This is the upper half of a prosthetic knee. The datum is the knee axis, y runs to the rear and z up, in mm with the leg straight.

- A 15 mm shaft on the axis turns with the head. The frame's cheeks stand 38.1 apart, with a 24 × 2.2 thrust washer on each side.
- On top, at y −8, z 26, sits a fitting with a 22 mm spigot, 16 long. It has a 6 mm cross pin 9.5 below that face, and a 3 mm key pin 3.5 below, reaching in from the outer side, +x, to 10 from the spigot's axis. Both lie along x.
- A damper's eye, 12 wide with a 9 radius and a shank 12 across that runs 22 down from the pin, leaning 7.6° forward, swings on an 8 mm pin at y 17.7, z 17.7, and pushes with 7.9 kN.
- Two 14 mm bumpers meet the head at x ±9.5, y −27, z 4.
- At full bend, a 16 mm buffer meets it, with its centre at y 30.4, z 4.9.

It gets wet. Keep it light; 250 a year.

At 250 a year, with bores that must be parallel, the head is milled from 7075-T6, and anodised against the wet. The outline and all pin bores are cut in one set-up.

It is 36 mm wide, with each washer sunk 1.2 mm. A 14 mm fork takes the eye and leaves two 11 mm lobes, which bear 7,900 / (2 × 11 × 8) = 45 MPa at the pin. The lobes have a 10 mm radius, so they meet the buffer with no added stop.

The fork's floor is stepped. Above z 10 it lies 7.8 mm behind the axis, which leaves a 4.8 mm wall behind the spigot's hole. Below, it deepens to 5.5 to clear the eye's shank. That opens the shaft's bore into the fork, where the shank passes the bare shaft 1.7 mm away with the leg straight, and 0.9 with the bumpers squeezed by 2.5°.

The nose runs forward to y −34 with a flat underside at z 4, and so covers both bumpers. Threads for an M5 and an M4 set screw lock the shaft and the eye's pin.

CAD program (CadQuery, mm):

```python
"""Knee head."""

from math import cos, radians, sin, tan
import cadquery as cq

KNEE_Z, KNEE_Y = 530, 8  # the knee axis's height above the floor, and its distance behind the fitting's axis, by which weight keeps the knee straight
UPPER_PYRAMID_Z = 540
EDGE = 0.5
DRILL_POINT = 118
INWARD = (-1, 0, 0)
SIDES = (1, -1)
KEY_D = 3
PYRAMID_SEAT = 16
STUD_D = 22
STUD_L = 16
STUD_MOUTH = 1.2
STUD_HOLE_DEPTH = STUD_L + 0.3
STUD_KEY_DROP = 3.5
STUD_KEY_REACH = 10
STUD_PIN_D = 6
STUD_PIN_DROP = 9.5
HEAD_W, HUB_R, LOBE_R, LEVER, LEVER_ANGLE = 36, 14, 10, 25, 45  # the lever's dead centre, at 138 degrees, lies beyond the flexion stop
HEAD_TOP = UPPER_PYRAMID_Z + PYRAMID_SEAT - KNEE_Z
HEAD_NOSE, HEAD_CHIN, HEAD_NOSE_R, HEAD_FILLET = -34, 4, 7, 5.5
LEVER_Y, LEVER_Z = LEVER * cos(radians(LEVER_ANGLE)), LEVER * sin(radians(LEVER_ANGLE))
FORK_W = 14
FORK_FLOOR = 5.5
ROD_PIN_D = 8
FORK_WEB, FORK_STEP, FORK_STEP_R = 7.8, 10, 5.5  # above this step the fork is shallower, and leaves a wall behind the pyramid's spigot
SHAFT_D = 15
SHAFT_FLAT_X = 12.5
SHAFT_SCREW_ANGLE = -50
SHAFT_SCREW_WAY = cq.Vector(0, cos(radians(SHAFT_SCREW_ANGLE)), sin(radians(SHAFT_SCREW_ANGLE)))
HEAD_HOLES = [dict(at=cq.Vector(SHAFT_FLAT_X, 0, 0) + SHAFT_SCREW_WAY * HUB_R, along=SHAFT_SCREW_WAY * -1, d=4.2, depth=11, tap=5, tap_depth=9)]
LEVER_WAY = cq.Vector(0, LEVER_Y, LEVER_Z) * (1 / LEVER)
HEAD_HOLES += [dict(at=cq.Vector(SHAFT_FLAT_X, 0, 0) + LEVER_WAY * (LEVER + LOBE_R), along=LEVER_WAY * -1, d=3.3, depth=9.5, tap=4, tap_depth=8)]
WASHER_D = 24
WASHER_SUNK = 1.2


def half_section(rows):
    """A turned outline, closed along its axis."""
    points = [(d / 2, z) for d, z in rows]
    return cq.Workplane("XZ").polyline([(0, points[0][1]), *points, (0, points[-1][1])]).close()


def drill(body, *holes):
    """Drills, taps and countersinks the body."""
    for hole in holes:
        d, depth, tap = hole["d"], hole["depth"], hole.get("tap")
        mouth = tap or d
        if "countersink" in hole:
            sink = hole["countersink"]
            rows = [(sink, -1), (sink, 0), (mouth, (sink - mouth) / 2)]
        else:
            rows = [(mouth, -1)]
        if tap:
            rows += [(tap, hole["tap_depth"]), (d, hole["tap_depth"])]
        rows += [(d, depth), (0.02, depth + d / 2 / tan(radians(DRILL_POINT / 2)))]
        tool = half_section(rows).revolve(360, (0, 0, 0), (0, 1, 0)).val()
        body = body.cut(tool.moved(cq.Plane(hole["at"], normal=hole["along"]).location))
    return body


def lead_in(body, d, *mouths, size=EDGE):
    """Chamfers a bore at each mouth, a point and the direction into the bore."""
    for point, way in mouths:
        body = body.cut(cq.Solid.makeCone(d / 2 + size, d / 2, size, cq.Vector(*point), cq.Vector(*way)))
    return body


def both_sides(x, y=0, z=0):
    return [((s * x, y, z), (-s, 0, 0)) for s in SIDES]


def stud_pin_holes(y, z, half):
    """For a pyramid's cross pin and key pin, in a piece of that half width."""
    return [dict(at=(half, y, z - STUD_PIN_DROP), along=INWARD, d=STUD_PIN_D, depth=2 * half + 2, countersink=STUD_PIN_D + 2 * EDGE),
            dict(at=(half, y, z - STUD_KEY_DROP), along=INWARD, d=KEY_D - 0.02, depth=half - STUD_KEY_REACH + 3)]


def stud_hole(body, y, z, half):
    """A pyramid's seat, with the holes for its pins."""
    body = body.cut(cq.Workplane("XY", origin=(0, y, z)).circle(STUD_D / 2).extrude(-STUD_HOLE_DEPTH))
    body = lead_in(body, STUD_D, ((0, y, z), (0, 0, -1)), size=STUD_MOUTH)
    return drill(body, *stud_pin_holes(y, z, half))


def corners(body, *points):
    edges = body.edges("|X")
    return body.newObject([edges.edges(cq.selectors.NearestToPointSelector((0, y, z))).val() for y, z in points])


def head_blank():
    """Seen from the outer side: x runs to the rear, y up."""
    side = cq.Workplane("YZ", origin=(-HEAD_W / 2, 0, 0))
    blank = (
        side.circle(HUB_R).extrude(HEAD_W)
        .union(
            side.polyline([(HEAD_NOSE, HEAD_CHIN), (0, HEAD_CHIN), (LEVER_Y, LEVER_Z), (LEVER_Y, HEAD_TOP), (HEAD_NOSE, HEAD_TOP)])
            .close().extrude(HEAD_W)
        )
        .union(
            side.pushPoints([(LEVER_Y / 2, LEVER_Z / 2)])
            .slot2D(LEVER + 2 * LOBE_R, 2 * LOBE_R, LEVER_ANGLE).extrude(HEAD_W)
        )
    )
    blank = corners(blank, (HEAD_NOSE, HEAD_TOP)).fillet(HEAD_NOSE_R)
    return corners(blank, (-HUB_R, HEAD_CHIN), (HUB_R, 0), (LEVER / 2, HEAD_TOP)).fillet(HEAD_FILLET)


def fork_floor():
    height = FORK_STEP + HUB_R + FORK_W
    return (
        cq.Workplane("XY")
        .box(FORK_W, LEVER, height, centered=(True, False, True))
        .edges("|Y").fillet(FORK_STEP_R)
        .translate((0, FORK_FLOOR, FORK_STEP - height / 2))
    )


fork = cq.Workplane("XY").box(FORK_W, 2 * LEVER, 4 * LEVER, centered=(True, False, True)).translate((0, FORK_WEB, 0))
head = head_blank().cut(fork).cut(fork_floor())
for face in (">X", "<X"):
    head = head.faces(face).workplane(origin=(0, 0, 0)).cboreHole(SHAFT_D, WASHER_D, WASHER_SUNK)
head = head.faces(">X").workplane(origin=(0, LEVER_Y, LEVER_Z)).hole(ROD_PIN_D)
head = lead_in(head, SHAFT_D, *both_sides(HEAD_W / 2 - WASHER_SUNK))
head = lead_in(head, ROD_PIN_D, *both_sides(HEAD_W / 2, LEVER_Y, LEVER_Z))
head = stud_hole(head, -KNEE_Y, HEAD_TOP, HEAD_W / 2)
head = drill(head, *HEAD_HOLES)

result = head
```
